The fixed foot of a pan-tilt camera on a fire robot: it carries the head and houses the pan motor. Build 60 a year.

Take heights down from its top face, where a bearing plate sits with a 133.9 mm spigot, 8 mm deep. That plate, and the flange below, are each held by six M4 screws on a 142 mm circle, the first at 30°. The motor is 44 mm in diameter, 44 mm off centre at 0°, and ends 95 mm down. An M20 × 1.5 cable gland, 32 mm across its flange, goes in the side at 270°, 67 mm down. A gear's set screw, 13.5 mm down, must be reachable from outside at 0°.

The head can bring 90 Nm when the robot bumps. Rain, foam and hose spray must stay out.

A plain ring holds everything. Its bore is 134 mm: the spigot fits with 0.1 mm to spare, and the motor, which reaches 66 mm from the centre, clears the wall by 1 mm. A height of 99 mm leaves 4 mm under the motor.

The outside is 150 mm, so the wall is 8 mm. The M4 holes need that, with 2 mm of metal either side; the load does not. 90 Nm puts only 4 × 90/(6 × 0.142) = 420 N on the worst screw.

The gland needs a flat seat on a round wall. A 33 mm spot face, 2 mm deep, just cleans up the curve and leaves 6 mm of thread. An M6 hole lets a key through to the gear's screw and is plugged afterwards. The screw is tightened before the motor goes in, as the motor's pinion then stands in the key's way. Liquid gasket seals both end faces of the ring.

It is 304, turned from thick tube, with the side holes milled and tapped. Polishing lets foam rinse off.

CAD program (FreeCAD, mm):

```python
"""Camera base. z = 0 is its lower face and z points up, so the top face is at z = 99. GLAND_Z counts from the lower face, SLEW_FLOOR and PAN_GEAR_Z from the top one."""

import math
import FreeCAD as App
import Part
from FreeCAD import Vector

BASE_D = 150
BASE_BORE = 134
BASE_H = 99
SLEW_FLOOR = -8
PITCH = {3: 0.5, 4: 0.7, 5: 0.8, 6: 1, 8: 1.25, 10: 1.5, 12: 1.75, 16: 2}
X, Y, Z = Vector(1, 0, 0), Vector(0, 1, 0), Vector(0, 0, 1)


def polar(length, angle):
    return (length * math.cos(math.radians(angle)), length * math.sin(math.radians(angle)))


def circle_of(diameter, count, start=0):
    return [polar(diameter / 2, start + 360 * i / count) for i in range(count)]


def hole(d, depth, at, way=Z):
    """A hole down from a point on a face that looks along way."""
    return Part.makeCylinder(d / 2, depth, at, -way)


def tapped(d, depth, at, way=Z):
    """A blind thread, drilled three pitches deeper."""
    return [
        hole(d, depth, at, way),
        hole(round(d - PITCH[d] + 0.01, 1), depth + 3 * PITCH[d], at, way),
    ]


def ring_section(outside, inside, height, edge=0.5):
    """Half section of a turned ring. Corners that face an end are chamfered."""
    ro, ri = outside / 2, inside / 2
    points = [
        (ri + edge, 0), (ro - edge, 0),
        (ro, edge), (ro, height - edge),
        (ro - edge, height), (ri + edge, height),
        (ri, height - edge), (ri, edge),
    ]
    return Part.Face(Part.makePolygon([Vector(r, 0, z) for r, z in points + points[:1]]))


BASE_SCREWS = circle_of((BASE_D + BASE_BORE) / 2, 6, 30)
GLAND_Z = 32
PAN_GEAR_Z = SLEW_FLOOR - 15
PAN_SCREW_DROP = -PAN_GEAR_Z - 9.5


def make_camera_base():
    base = ring_section(BASE_D, BASE_BORE, BASE_H).revolve(Vector(0, 0, 0), Z, 360)

    holes = []
    for x, y in BASE_SCREWS:
        for z, way in ((BASE_H, Z), (0, -Z)):
            holes += tapped(4, 9, Vector(x, y, z), way)

    gland = Vector(0, -BASE_D / 2, GLAND_Z)
    holes += [hole(20, 12, gland, -Y), hole(33, 2, gland, -Y)]

    holes.append(hole(6, 10, Vector(BASE_D / 2, 0, BASE_H - PAN_SCREW_DROP), X))
    return base.cut(holes).removeSplitter()


result = make_camera_base()
Part.show(result)
```
